Work on a welding table is sometimes pushed flush with the table's edge. This stop is fixed to the outside of the 10 mm side plate and stands up past the top to meet it. Measured down from the working surface, the side has 16 mm holes at 25, 75 and 125 mm, in columns 50 mm apart. Locking bolts with 15.9 mm shanks and 24 mm round nuts hold it; they grip a total of 15 to 34 mm. The stop's upper end must be settable anywhere from flush with the surface to 140 mm above it. It takes an outward push of 200 N up to 100 mm above the surface, among sparks and spatter. The yearly need is 600.

A flat strip with one long slot does the whole job, so it is laser cut from 6 mm S355, tumbled and zinc plated. With the 10 mm side it makes a 16 mm stack, inside the bolt's grip.

The strip is 205 x 50 mm. The slot is 16.2 mm wide and lets the bolt sit 22 to 183 mm from the upper end. From the first row of holes, that end can go from 3 mm below the surface to 158 mm above it. Up to 108 mm the slot also takes a second bolt one row down.

With the end 105 mm up, a 75 mm heel bears on the side plate, and a 200 N push at 100 mm pulls the bolt with 200 x 200 / 75 = 530 N. At 140 mm up it is 825 N. Beside the slot the strip then bends at 200 x 125 / 203 = 123 MPa, well below yield.

The model, in CadQuery:

```python
"""Edge stop."""

import cadquery as cq

STOP_W, STOP_T, STOP_R, SLOT_W = 50, 6, 1, 16.2
EDGE_STOP_L, EDGE_STOP_SLOT = 205, (22, 183)  # the long heel eases the pull on its bolt, and takes a second one
length = EDGE_STOP_L
slot = EDGE_STOP_SLOT

plate = (
    cq.Workplane("XY")
    .box(length, STOP_W, STOP_T, centered=(False, True, False))
    .edges("|Z")
    .fillet(STOP_R)
)
slot_cut = (
    cq.Workplane("XY")
    .center(sum(slot) / 2, 0)
    .slot2D(slot[1] - slot[0] + SLOT_W, SLOT_W)
    .extrude(STOP_T)
)

result = plate.cut(slot_cut)
```
